Four sprung posts carry the floating shell of a robotic mower. You have the top piece of the post. Heights are from the upper end of its coil spring.

The spring is 12.2 mm outside and 9 mm inside, and this piece stands on it. A 2.2 mm tapping screw comes up the middle from below, through a 3 mm sleeve that ends at -5; the screw's tip reaches +6. It ties the post together and is tightened during assembly, when the piece must not turn.

A rubber socket in the shell takes a 10 mm ball with its centre at +14. The socket's mouth narrows to 8.2 mm. It is pressed on and pulled off by hand, and the post tilts when the shell is pushed. If the whole mower is lifted by its shell, about 20 N pull upward.

A rubber boot, 14.2 mm in its bore, closes round the post from 0 to +2.5, with a lip above. No water may reach the screw from the top. 80,000 a year.

Acetal is smooth enough for the ball to turn and snap in rubber, takes a tapping screw, and does not swell in the wet. At 80,000 a year it is injection moulded, parted along its axis.

An 8.6 mm spigot reaches 5 mm down into the spring and centres it. The spring is 9 mm inside, and coil springs of this size vary by about 0.2 mm: a tight one would jam on a 9 mm spigot, and still has 0.2 mm of play on this one. The spigot's end meets the sleeve, so the screw is tightened against the sleeve and does not crush the spring. The piece at the spring's lower end has a 9 mm spigot too; its designer is asked to make that 8.6 mm as well.

The collar is 15 mm across, 0.8 mm more than the boot's free bore, so the rubber is stretched and seals. The boot's lip lies over its upper edge.

Above it the neck is 7 mm thick, which leaves room in the socket's mouth when the post tilts. Two flats, 6 mm apart, take a spanner while the screw is driven.

Ball and spigot are cored, so that the thick sections do not sink. The two cores stop 2 mm apart, and this web keeps water from the screw.

CAD program (FreeCAD, mm):

```python
"""Ball head. The upper end of the coil spring is at z = 16. A web between its two cores keeps water out of the post."""

import math
import FreeCAD as App
import Part
from FreeCAD import Vector

POST_H = 30
POST_SPRING = 16
BALL_D = 10
TIE_PILOT = 1.7
TIE_FLOOR = 23
BALL_CORE_Z = 25
BOOT_SEAT = 7.5


def tan(degrees):
    return math.tan(math.radians(degrees))


def post(at, z0, z1, d, lean=0.6):
    """A boss or a core pin, d across at z0 and narrowing toward z1."""
    height = abs(z1 - z0)
    return Part.makeCone(d / 2, d / 2 - height * tan(lean), height, Vector(at[0], at[1], z0), Vector(0, 0, z1 - z0))


def turned(*profile):
    """A round body from its half section (r, z)."""
    points = [Vector(r, 0, z) for r, z in profile]
    face = Part.Face(Part.makePolygon(points + points[:1]))
    return face.revolve(Vector(0, 0, 0), Vector(0, 0, 1), 360)


seat = POST_SPRING
# the spigot is 0.4 thinner than the spring's inside, so that a tight spring does not jam
head = turned((0, seat - 5), (3.9, seat - 5), (4.3, seat - 4.3), (4.3, seat), (BOOT_SEAT, seat + 0.08), (BOOT_SEAT, seat + 2.5), (4.2, seat + 3), (3.5, seat + 4.5), (3.5, POST_H), (0, POST_H))
head = head.fuse(Part.makeSphere(BALL_D / 2, Vector(0, 0, POST_H))).removeSplitter()
head = head.cut(post((0, 0), seat - 5, TIE_FLOOR, TIE_PILOT + 0.1, 0.5))
head = head.cut(post((0, 0), POST_H + BALL_D / 2, BALL_CORE_Z, 3.6))
for x in (4, -4):  # flats to hold it by while the tie screw is tightened
    head = head.cut(Part.makeBox(2, 8, 4, Vector(x - 1, -4, seat + 4.5)))

result = head.removeSplitter()
Part.show(result)
```
